Design the fixed stop for the base axis of a robot arm, 1,200 a year. It stands upright in a grey iron rib, 164 mm from the vertical axis; the rib is solid for 100 mm below its machined top. A steel blade, 22 mm thick and lying in a radial plane, swings round at the same radius with its lower edge 3 mm above the rib. The arm must turn 170° each way from the position opposite the stop, and meet the stop within one degree after that. In an overrun the blade is meant to bend, at 85 kN, while the stop stays as it is. A reducer housing of 135 mm radius turns beside it.

A plain round pin serves both directions of turn. Its diameter follows from the angle: blade and pin meet when (11 + 16) / 164 is the sine of the remaining angle, 9.5°, so a Ø32 pin stops the arm at 170.5°. Ø36 would stop it at 169.8°, too early.

The pin stands 20 mm out, which gives the blade 17 mm of overlap. As the blade bends, its lower end swings back and the load climbs to the pin's upper edge, 19 mm above the rib, so bending is 85,000 × 19 / 3,217 = 502 MPa. The blade must yield first, so the pin is 42CrMo4, turned, hardened and tempered, then ground; in this size it yields at 750 MPa or more.

It is seated 80 mm deep. The pressure at the mouth of the iron bore is then about 180 MPa; at 50 mm it would be near 335. The pin is 0.04 mm over its nominal 32 mm and is pressed in, so it needs no screw. A 10 mm hole from the bore's floor, down through the last 20 mm of solid iron, lets the air out. Edges of 1 mm lead the pin into the bore.

The part in build123d (millimetres):

```python
"""J1 buffer."""

import math
from typing import NamedTuple
from build123d import *

X, Y, Z = Vector(1, 0, 0), Vector(0, 1, 0), Vector(0, 0, 1)
FINE = {16: 1.5, 32: 1.5}  # fine threads: pitch by diameter
PITCH = {3: 0.5, 4: 0.7, 5: 0.8, 6: 1, 8: 1.25, 10: 1.5, 12: 1.75, **FINE}  # ISO 261
TIGHT = 0.01
LEAD_IN = 0.5
FACING_R = 25  # corner left where a faced pad runs into metal
LARGEST_POINTED_DRILL = 25
GROOVE_W = 2.8


def frame(origin, z, x=None):
    """A place whose z runs along a shaft or screw."""
    return Location(Plane(origin, x_dir=x or (Y if abs(Vector(z).X) > 0.9 else X), z_dir=z))


def oblong(u0, u1, v0, v1, radius=0):
    """An outline is a list of corners: u, v and the corner's radius."""
    return [(u0, v0, radius), (u1, v0, radius), (u1, v1, radius), (u0, v1, radius)]


class Turned(NamedTuple):
    """A round piece along z. Each step is (diameter, up to z); a cone has two diameters."""
    start: float
    outside: list
    inside: list = []
    edge: float = 0.4


PIN_D, PIN_SEATED, PIN_H = 32, 80, 20
J1_BUFFER = Turned(-PIN_SEATED, [(PIN_D + 4 * TIGHT, PIN_H)], edge=1)


def corners(points):
    """For each corner of an outline: where its arc starts, its middle, its end, its centre and how far it turns."""
    for before, (u, v, radius), after in zip(points[-1:] + points[:-1], points, points[1:] + points[:1]):
        here = Vector(u, v)
        come, go = (here - Vector(before[:2])).normalized(), (Vector(after[:2]) - here).normalized()
        turn = math.atan2(come.cross(go).Z, come.dot(go))
        if not radius or abs(turn) < 1e-9:
            yield here, None, here, here, turn
            continue
        reach, inward = radius * math.tan(abs(turn) / 2), (go - come).normalized()
        centre = here + inward * (radius / math.cos(turn / 2))
        yield here - come * reach, centre - inward * radius, here + go * reach, centre, turn


def inset(points, by):
    """The outline moved inward all round."""
    turns = [corner[4] for corner in corners(points)]
    hand, out = math.copysign(1, sum(turns)), []
    for before, (u, v, radius), turn in zip(points[-1:] + points[:-1], points, turns):
        come = Vector(u - before[0], v - before[1]).normalized()
        shift = (Z.cross(come) - come * math.tan(turn / 2)) * (hand * by)
        out.append((u + shift.X, v + shift.Y, radius and max(radius - by * hand * math.copysign(1, turn), 0.2)))
    return out


def sketch(points, plane=Plane.XY):
    arcs, edges = list(corners(points)), []
    for (start, middle, end, *_), following in zip(arcs, arcs[1:] + arcs[:1]):
        if middle is not None:
            edges.append(Edge.make_three_point_arc(start, middle, end))
        if (following[0] - end).length > 1e-6:
            edges.append(Edge.make_line(end, following[0]))
    return plane * Face(Wire(edges))


def profile(piece):
    """Half the section of a turned piece, with its edges broken."""
    def steps(rows):
        z = piece.start
        for *diameters, end in rows:
            yield from ((diameters[0] / 2, z), (diameters[-1] / 2, end))
            z = end

    inside = piece.inside or [(0, piece.outside[-1][-1])]
    points, out = [Vector(p) for p in dict.fromkeys([*steps(piece.outside), *reversed(list(steps(inside)))])], []
    for before, here, after in zip(points[-1:] + points[:-1], points, points[1:] + points[:1]):
        come, go = here - before, after - here
        size = min(piece.edge, 0.45 * come.length, 0.45 * go.length)
        sharp = here.X > 0 and come.normalized().cross(go.normalized()).Z > 0.99 and size
        out += [here - come.normalized() * size, here + go.normalized() * size] if sharp else [here]
    return [(p.X, p.Y) for p in out]


def half_section(piece):
    return sketch([(r, z, 0) for r, z in profile(piece)], Plane.XZ)


def drilled(cut):
    """Diameter and full depth of the drill that opens a hole."""
    if cut.kind == "tap":
        pitch = PITCH[cut.d]
        return round(cut.d - pitch + 0.01, 1), cut.depth + (3.6 if cut.through else 3) * pitch
    if cut.kind == "ream":
        return cut.d - 0.2, cut.depth + 1.5
    return cut.d, cut.depth + 0.5 * cut.through


def hollows(cut):
    """The metal that a feature takes away."""
    r, first = cut.d / 2, Plane(frame(cut.at[0], cut.out))
    if cut.kind == "face":
        far = first.to_local_coords(Vector(cut.at[1]))
        return [Solid.extrude(sketch(oblong(0, far.X, 0, far.Y, FACING_R), first), cut.out * cut.above)]
    if cut.kind == "keyway":
        run = Vector(cut.at[1]) - Vector(cut.at[0])
        floor = Plane(cut.at[0], run, cut.out).offset(-cut.depth)
        return [Solid.extrude(sketch(oblong(0, run.length, -r, r, r), floor), cut.out * (cut.depth + 1))]
    if cut.kind == "track":
        floor = Plane(cut.at[0], Vector(cut.at[1]) - Vector(cut.at[0]), cut.out).offset(-cut.depth)
        outer, inner = (Solid.extrude(sketch(inset(cut.outline, by), floor), cut.out * (cut.depth + 1)) for by in (-r, r))
        return (outer - inner).solids()
    if cut.kind == "recess":
        mouth = sketch(cut.outline, Plane(cut.at[0], Vector(cut.at[1]) - Vector(cut.at[0]), cut.out).offset(-LEAD_IN))
        return (Solid.extrude(mouth, cut.out * (LEAD_IN - cut.depth)) + Solid.extrude_taper(mouth, cut.out * 2 * LEAD_IN, -45)).solids()
    if cut.kind == "groove":
        points = [(r - GROOVE_W, -cut.depth), (r, -cut.depth), (r, 0), (r - GROOVE_W, 0)]
    elif cut.kind in ("seat", "lead-in"):
        points = [(0, -cut.depth), (r, -cut.depth), (r, -LEAD_IN), (r + LEAD_IN, 0), (r + LEAD_IN, 0.1), (0, 0.1)]
    elif cut.kind in ("pocket", "spot"):
        points = [(0, -cut.depth), (r, -cut.depth), (r, cut.above), (0, cut.above)]
    else:
        d, depth = drilled(cut)
        full = cut.depth + cut.through * (2 * PITCH[cut.d] if cut.kind == "tap" else 0.5)
        points = [(0, -depth - 0.18 * d * (d <= LARGEST_POINTED_DRILL)), (d / 2, -depth), (d / 2, -full), (r, -full), (r, cut.above), (0, cut.above)]
    hole = Solid.revolve(sketch([(*p, 0) for p in dict.fromkeys(points)], Plane.XZ), 360, Axis.Z)
    return [frame(p, cut.out) * hole for p in cut.at]


def machine(cuts):
    """Takes the features out of the part that is being built."""
    large = ("face", "pocket", "seat")
    for group in ([cut for cut in cuts if cut.kind in large], [cut for cut in cuts if cut.kind not in large]):
        if group:
            add([hollow for cut in group for hollow in hollows(cut)], mode=Mode.SUBTRACT, clean=False)


piece = J1_BUFFER
cuts = ()

with BuildPart() as part:
    revolve(half_section(piece), Axis.Z)
    machine(cuts)

result = part.part
```
